- Seals two cables where they enter a motor's terminal box (IP65) and grips them against light pulls.
- It sits in an oval pocket, 36 × 18.4 mm at the mouth and 6 mm deep, whose sides lean in by 4°. Datum: the middle of the mouth.
- At the pocket's floor a passage of 31.6 × 14.2 mm leads on into the box.
- A flat metal plate is screwed down over the mouth until it meets the metal around it. It has holes of 12.5 and 9.5 mm for the cables.
- Cables: 12 mm sheath at x = −7 and 9 mm sheath at x = +10, both on the long centreline.
- Until a cable is fitted, its opening must stay shut.
- Oil mist and splashing coolant, 0 to 80 °C.
- 8,000 a year.

Oil calls for NBR, and the closed openings call for moulding. The insert fills the pocket and stands 1.2 mm above it, 7.2 mm high in all. When the plate comes down on metal, that 1.2 mm, 17% of the height, is pressed in. The rubber then presses sideways, against the pocket's walls and round both cables, which gives seal and grip together. But rubber keeps its volume and the pocket is already full, so nearly all that is pressed in, about 490 mm³, bulges into the passage, some 2 mm deep round the cables. That eases the pressure, so the tightness is to be tested.

The holes are 11.5 and 8.5 mm at the mouth and narrow slightly inward, so each sheath is already 0.5 mm tight before clamping. Between them stay 7 mm of rubber. A 1 mm skin closes the inner end of each hole until the cable is pushed through. To tear it with the blunt end of the thicker cable would take roughly 350 N (35 mm² at 10 MPa), too much by hand, so the skin is first slit crosswise with a knife, without touching the hole's wall.

The sides lean 4° both ways from the pocket's mouth: below it to match the pocket, above it to leave the mould. The widest section is thus the parting line.

The part in CadQuery (millimetres):

```python
"""Cable seal. Seals and grips both cables once the clamp plate is drawn down; a skin closes each port until its cable is pushed through.

The origin is the middle of the pocket's floor, and Z points out of the pocket; the middle of the mouth is at z = 6."""

import math
import cadquery as cq

PORTS = ((-7, 12.5), (10, 9.5))
POCKET_LEN, POCKET_HIGH, POCKET_DEPTH, INSERT_SQUEEZE = 36, 18.4, 6, 1.2


def draft(length, angle):
    return length * math.tan(math.radians(angle))


high = POCKET_DEPTH + INSERT_SQUEEZE
half_straight = (POCKET_LEN - POCKET_HIGH) / 2

# Half widths of the oval at the floor, the mouth and the top
side = [
    (POCKET_HIGH / 2 - draft(POCKET_DEPTH, 4), 0),
    (POCKET_HIGH / 2, POCKET_DEPTH),
    (POCKET_HIGH / 2 - draft(INSERT_SQUEEZE, 4), high),
]

middle = (
    cq.Workplane("YZ")
    .polyline(side + [(-y, z) for y, z in reversed(side)])
    .close()
    .extrude(half_straight, both=True)
)
end = (
    cq.Workplane("YZ", origin=(-half_straight, 0, 0))
    .polyline([(0, 0)] + side + [(0, high)])
    .close()
    .revolve(180, (0, 0, 0), (0, 1, 0))
)
seal = middle.union(end).union(end.mirror("YZ"))

for x, d in PORTS:
    radius = (d - 1) / 2
    port = cq.Solid.makeCone(
        radius - draft(high - 1, 1), radius, high - 1, cq.Vector(x, 0, 1)
    )
    seal = seal.cut(cq.Workplane(obj=port))

result = seal
```
